This link drives a robot's upper arm from a crank at the shoulder. Its two pivots are 1,250 mm apart and parallel.

Each pivot is a 60 mm pin with two taper roller bearings, 95 mm outside and 23 wide, a seal 85 mm outside, and a cap with six M6 on a 110 mm circle. The lower pin stands out from a face 30 mm to the right of the link's middle plane, the upper one from a face 30 mm to the left.

Beside the link lie the shoulder hub, 163 mm in radius, and the elbow, 76 mm. Both reach into its plane. At the ends of travel the line between the pins passes only 119 mm from their centres, which then lie 444 mm up from the lower pin and 444 mm down from the upper one. The other side is free. Between hub and elbow runs the robot's lower arm. A degree past one end of travel a buffer in its back stops the lower eye by its rim, 128 mm across, with up to 27 kN.

The link holds 29 kN, push or pull, and 100 kN at the drive's peak. It needs a lifting point. 400 a year.

A straight link cannot pass: the hub's radius is 163 mm and the pin line comes within 119. So the link is bowed to the free side. Its inner edge runs 110 mm off the pin line over the middle, which puts it 229 mm from the hub's centre.

The bow costs bending. The section is 40 x 125 mm, centred 172 mm off the line, so 100 kN gives about 170 MPa in bending and 20 MPa direct. Ductile iron bears that, and casts the curve and both eyes in one piece. At 29 kN it is under 60 MPa.

The eyes are 64 mm wide, bored 95 mm for the bearings, with a 10 mm land for the seal. They are offset to opposite sides, as the pins are, and each keeps 2 mm from its face. Their rims are 128 mm across, as the buffer needs, and its 27 kN pass straight through the lower eye into the pin, without bending the link. Both are bored on the gantry mill, which sets the 1,250 mm.

A 46 mm hole near the upper end takes a sling. With its draft alone it would widen only to 50 mm at the faces, and its mouths would be sharp, which can cut a textile sling under load. So both mouths are rounded to 8 mm, as the link's outer edges are.

The model, in CadQuery:

```python
"""Push rod. The origin is on the lower pin's axis, in the link's middle plane; X runs up to the upper pin, Y to the free side and Z to the right."""

import math
import cadquery as cq

LOWER_ARM = 1250
DRAFT = math.tan(math.radians(1.5))

ARM_BEARING = (60, 95, 23, 17.5)
PUSH_SEAL = (70, 85, 8)
ROD_WIDE = 56  # the pivot of the robot's levelling rods; only its width counts here
PUSH_EYE, PUSH_WIDE = 126, 64
CAP_SCREW_CIRCLE = 110
GAP = 2
SEAL_LAND = 10
LEAD = 0.8
EYE_OFF = ROD_WIDE / 2 + GAP
PUSH = [(0, 0, 53), (300, 110, -250), (830, 110, -120), (965, 118, 72), (1050, 46, -80), (LOWER_ARM, 0, 53), (940, -15, 250), (300, -15, 250)]
PUSH_T, PUSH_HOLE = 40, (960, 118, 46)
PUSH_CAP = PUSH_WIDE + GAP - EYE_OFF
TOOLING_D = 8.5
TOOLING = [(200, 150), (620, 195), (1110, 100)]


def belt(circles, inset=0.0, z=0.0):
    """The outline that runs anticlockwise round circles (x, y, r); a negative r rounds a hollow corner at (x, y)."""
    normals = [
        math.atan2(b[1] - a[1], b[0] - a[0]) - math.acos((max(a[2], 0) - max(b[2], 0)) / math.dist(a[:2], b[:2]))
        for a, b in zip(circles, circles[1:] + circles[:1])
    ]
    pulleys = []
    for (x, y, r), a, b in zip(circles, normals[-1:] + normals, normals):
        out = -r / (1 + math.cos(a - b)) if r < 0 else 0
        pulleys.append((x + out * (math.cos(a) + math.cos(b)), y + out * (math.sin(a) + math.sin(b)), r - inset))

    def rim(circle, angle):
        return circle[0] + circle[2] * math.cos(angle), circle[1] + circle[2] * math.sin(angle)

    outline = cq.Workplane("XY", origin=(0, 0, z)).moveTo(*rim(pulleys[0], normals[-1]))
    for k, (a, b) in enumerate(zip(pulleys, pulleys[1:] + pulleys[:1])):
        way = math.copysign(1, a[2])
        wrap = way * (way * (normals[k] - normals[k - 1]) % math.tau)
        outline = outline.threePointArc(rim(a, normals[k - 1] + wrap / 2), rim(a, normals[k])).lineTo(*rim(b, normals[k]))
    return outline.close()


def slab(circles, thick, edge):
    """A cast plate with draft from its parting and rounded edges."""
    outlines = [belt(circles, DRAFT * abs(z), z).val() for z in (-thick / 2, 0, thick / 2)]
    return cq.Workplane("XY").add(outlines).toPending().loft(ruled=True).faces("|Z").edges().fillet(edge)


def turned(profile, x, y=0):
    """A solid of revolution from its half section (r, z)."""
    return cq.Workplane("XZ", origin=(x, y, 0)).polyline(profile).close().revolve(360, (0, 0), (0, 1))


def boss(x, d, z0, z1):
    """A round cast boss, d across at its parting."""
    parting = (z0 + z1) / 2
    end = d / 2 - DRAFT * (z1 - z0) / 2
    return turned([(0, z0), (end, z0), (d / 2, parting), (end, z1), (0, z1)], x)


def eye_bore(x, way):
    """An eye for two taper roller bearings and a lip seal, with its cap to the right (1) or the left (-1)."""
    bearing, seal = ARM_BEARING[1] / 2, PUSH_SEAL[1] / 2
    shoulder = SEAL_LAND - PUSH_WIDE
    profile = [
        (0, 0),
        (bearing + LEAD, 0),
        (bearing, -LEAD),
        (bearing, shoulder),
        (seal, shoulder),
        (seal, LEAD - PUSH_WIDE),
        (seal + LEAD, -PUSH_WIDE),
        (0, -PUSH_WIDE),
    ]
    return turned([(r, way * (PUSH_CAP + z)) for r, z in profile], x)


def cap_screws(x, way, d, depth):
    seat = cq.Workplane("XY", origin=(x, 0, way * PUSH_CAP))
    return seat.polarArray(CAP_SCREW_CIRCLE / 2, 0, 360, 6).circle(d / 2).extrude(-way * depth)


rod = slab(PUSH, PUSH_T, edge=8)
for x, way in ((0, -1), (LOWER_ARM, 1)):
    rod = rod.union(boss(x, PUSH_EYE + 2, *sorted((way * PUSH_CAP, way * (PUSH_CAP - PUSH_WIDE)))))

# sling hole
x, y, d = PUSH_HOLE
rod = rod.cut(turned([(0, -30), (d / 2 + 3, -30), (d / 2, 0), (d / 2 + 3, 30), (0, 30)], x, y))
rod = (
    rod.edges("%CIRCLE")
    .filter(lambda e: math.dist((e.Center().x, e.Center().y), PUSH_HOLE[:2]) < 0.01 and abs(e.Center().z) > 1)
    .fillet(8)  # a sharp mouth would cut the sling
)

for x, way in ((0, -1), (LOWER_ARM, 1)):
    rod = rod.cut(eye_bore(x, way))
    # M6 threads, 14 deep, on 5 mm pilot holes
    rod = rod.cut(cap_screws(x, way, 5, 17)).cut(cap_screws(x, way, 6, 14))

rod = rod.cut(cq.Workplane("XY").pushPoints(TOOLING).circle(TOOLING_D / 2).extrude(PUSH_T, both=True))

result = rod
```
